Carriers slide along a transfer on 3 mm plastic strips, and this part backs the strips on one side. Make 50 a year.

Datum: the strips' underside, at the wall's inner face, middle of the length.

- **Wall:** a recess 2 mm deep and 1540 mm long, from 0.3 above the datum to 25.2 below. M8 threads 16.5 below, at 110, 370 and 660 mm either way.
- **Carriers:** 118 mm long, edges 22 mm from the wall. The last ones stop centred at 720 mm either way.
- **Side guides:** M4 screws from above, 11.2 mm from the wall, at 51 mm and every 110 mm to 711, either way.
- **Pulleys:** rims of 97 mm radius, 30.5 mm from the wall, on shafts at 750 mm either way and 95 mm below.

A press puts 1 kN on each side of a carrier.

The bar must reach under the carriers yet miss the pulley rims. A width of 31.75 mm, 2 mm of it in the wall's recess, stands 29.75 mm out. That puts 7.75 mm under each carrier's edge and leaves 0.75 mm to the rims, so the bar can run past the shaft centres. At 1520 mm it ends 10 mm beyond each.

It is 25.2 mm high and rests on the recess's lower edge, which takes the weight off the screws. The press still tries to tip it: 1 kN acts about 27 mm out, and the screws sit 8.7 mm above the edge, so they share about 3.1 kN. M8 holds that.

C45 bright bar is sawn and drilled. Only the top is ground, because it sets the carriers' height. It needs no hardening, since nothing slides on the steel itself. Fourteen M4 threads, 12 mm deep, take the guides' screws. An oil film keeps off rust.

CAD program (build123d, mm):

```python
"""Support rail."""

import math
from functools import cache
from build123d import *

FRONT = (0, -1, 0)
UP = (0, 0, 1)
DOWN = (0, 0, -1)
PITCH = {3: 0.5, 4: 0.7, 5: 0.8, 6: 1, 8: 1.25, 10: 1.5, 12: 1.75, 16: 2}
CORE = {3: 2.5, 4: 3.3, 5: 4.2, 6: 5, 8: 6.8, 10: 8.5, 12: 10.2, 16: 14}
CLEAR = {3: 3.4, 4: 4.5, 5: 5.5, 6: 6.6, 8: 9, 10: 11, 12: 13.5, 16: 17.5}
DRILL_POINT = math.tan(math.radians(31))  # 118 degrees
WALL_IN = 72
CARRIER_W = 100
CARRIER_UNDER = 98
RAIL_L, RAIL_W, RAIL_H, LEDGE, RAIL_SCREW_Z = 1520, 31.75, 25.2, 2, 78.5  # the rails run on to the shafts
RAIL_SCREWS = (-660, -370, -110, 110, 370, 660)
STRIP = (746, RAIL_W - LEDGE, 3)
RAIL_TOP = CARRIER_UNDER - STRIP[2]
SIDE_GUIDE = (758, 21.5, 11)
SIDE_GUIDE_X = 381
SIDE_GUIDE_SCREWS = range(-330, 331, 110)
GUIDE_PLAY = 0.05
GUIDE_Y = WALL_IN - CARRIER_W / 2 - GUIDE_PLAY - SIDE_GUIDE[1] / 2


def block(x0, x1, y0, y1, z0, z1, mode=Mode.ADD):
    with Locations(((x0 + x1) / 2, (y0 + y1) / 2, (z0 + z1) / 2)):
        Box(abs(x1 - x0), abs(y1 - y0), abs(z1 - z0), mode=mode)


def turned(profile, points=((0, 0, 0),), way=UP, mode=Mode.ADD):
    """Revolves an outline of (diameter, distance along way) at each point."""
    corners = [p for k, p in enumerate(profile) if p != profile[k - 1]]
    solid = Solid.revolve(Face(Wire.make_polygon([(d / 2, 0, z) for d, z in corners])), 360, Axis.Z)
    add([Plane(p, z_dir=way).location * solid for p in points], mode=mode)


def holes(profile, points, way):
    if points:
        turned([(0, 0), *profile, (0, profile[-1][1])], points, way, Mode.SUBTRACT)


def drilled(d, depth, points, way, blind=False):
    holes([(d, 0), (d, depth)] + [(0, depth + d / 2 * DRILL_POINT)] * blind, points, way)


def tapped(size, depth, points, way):
    """A blind thread, with the tap drill two pitches deeper."""
    floor = depth + 2 * PITCH[size]
    holes([(size, 0), (size, depth), (CORE[size], depth), (CORE[size], floor), (0, floor + CORE[size] / 2 * DRILL_POINT)], points, way)


GUIDE_SCREWS = [s * SIDE_GUIDE_X + x for s in (-1, 1) for x in SIDE_GUIDE_SCREWS]


@cache
def make_support_rail():
    """Its ground top, z = 0, backs the slide strips; y = 0 is its back, on the recess's floor, 2 mm behind the wall's inner face."""
    with BuildPart() as part:
        block(-RAIL_L / 2, RAIL_L / 2, -RAIL_W, 0, -RAIL_H, 0)
        drilled(CLEAR[8], RAIL_W, [(x, 0, RAIL_SCREW_Z - RAIL_TOP) for x in RAIL_SCREWS], FRONT)
        tapped(4, 12, [(x, -LEDGE - GUIDE_Y, 0) for x in GUIDE_SCREWS], DOWN)
    return part.part


result = make_support_rail()
```
